When an unmanned helicopter lands tail-low, its tail propeller must not strike the ground. Something under the boom has to touch first.

- Datum: the front fixing, on the flat underside of a clamp on the boom. It is an M5 thread that opens downward.
- A second clamp, at the same height, has its M5 thread 232 mm further aft.
- The propeller's axis is 199 mm aft and 28 mm above the datum. The disc is 520 mm across and stands upright, parallel to the boom, 68 mm to starboard of it.
- Load: the tail's weight, 22 N, at the lowest point.
- It sits at the far end of a long boom, so mass counts.
- It stays outdoors and gets scraped.
- 40 a year.

The propeller's tips sweep down to 260 - 28 = 232 mm below the datum. A flat bar bent into a loop reaches 265 mm, and its upper face there passes 30 mm below the tips. Its lowest point is 213 mm aft, close under the propeller's axis.

The bar is 12 x 3 mm. From the front clamp it slopes down at 63°, turns up through a 40 mm bend that can slide over the ground, and rises straight to the rear clamp. Both ends lie flat on the clamps, each with one 5.5 mm hole.

If the rear upright alone took the 22 N, 40 mm off its line, it would see 880 / 18 = 49 MPa. 5052-H32 yields far above that, and it bends cold without cracking at the tightest radius, 8 mm to the bar's middle and 6.5 mm inside.

Three bends in one plane need no welding. The bar is drilled in a jig and anodised black.

CAD program (CadQuery, mm):

```python
"""Tail guard. Y points aft, Z up. The origin is the middle of the bar's front end, 10 mm ahead of the front fixing and 1.5 mm below the clamp's underside."""

import math

import cadquery as cq

CLEAR = {3: 3.4, 4: 4.5, 5: 5.5, 6: 6.6, 8: 9, 10: 11}
ROTOR_R = 1600
TAIL_ROTOR_D, DISC_GAP = 520, 5
TAIL_Y = ROTOR_R + DISC_GAP + TAIL_ROTOR_D // 2  # set back until its disc lies wholly behind the main rotor's, out of reach of a blade that teeters or bends
BOOM_END = TAIL_Y + 47
CLAMP_Y = {"front antenna": 800, "stays": 1300, "lamp": 1470, "guard front": BOOM_END - 246, "rear antenna": BOOM_END - 154, "guard rear": BOOM_END - 14}
GUARD_BAR, GUARD_START, GUARD_LEGS = (12, 3), CLAMP_Y["guard front"] - 10, [(58, 63, 12), (262, -153, 40), (213.83, -90, 8), (25, 0, 0)]  # straight, bend, radius
PORT = (1, 0, 0)
AFT = (0, 1, 0)


here = cq.Plane(origin=(0, 0, 0), xDir=PORT, normal=AFT)
guard = cq.Workplane("XY")
for straight, angle, radius in GUARD_LEGS:
    guard = guard.union(cq.Workplane(here).rect(*GUARD_BAR).extrude(straight))
    here.origin = here.toWorldCoords((0, 0, straight))
    if angle:
        side = math.copysign(radius, angle)
        bend = cq.Workplane(here).rect(*GUARD_BAR).revolve(abs(angle), (0, side, 0), (-side, side, 0))
        guard = guard.union(bend)
        turn = math.radians(abs(angle))
        here.origin = here.toWorldCoords((0, side * (1 - math.cos(turn)), radius * math.sin(turn)))
        here = here.rotated((-angle, 0, 0))

holes = (
    cq.Workplane("XY", origin=(0, 0, -GUARD_BAR[1]))
    .pushPoints([(0, CLAMP_Y[end] - GUARD_START) for end in ("guard front", "guard rear")])
    .circle(CLEAR[5] / 2)
    .extrude(2 * GUARD_BAR[1])
)
guard = guard.cut(holes)

result = guard
```
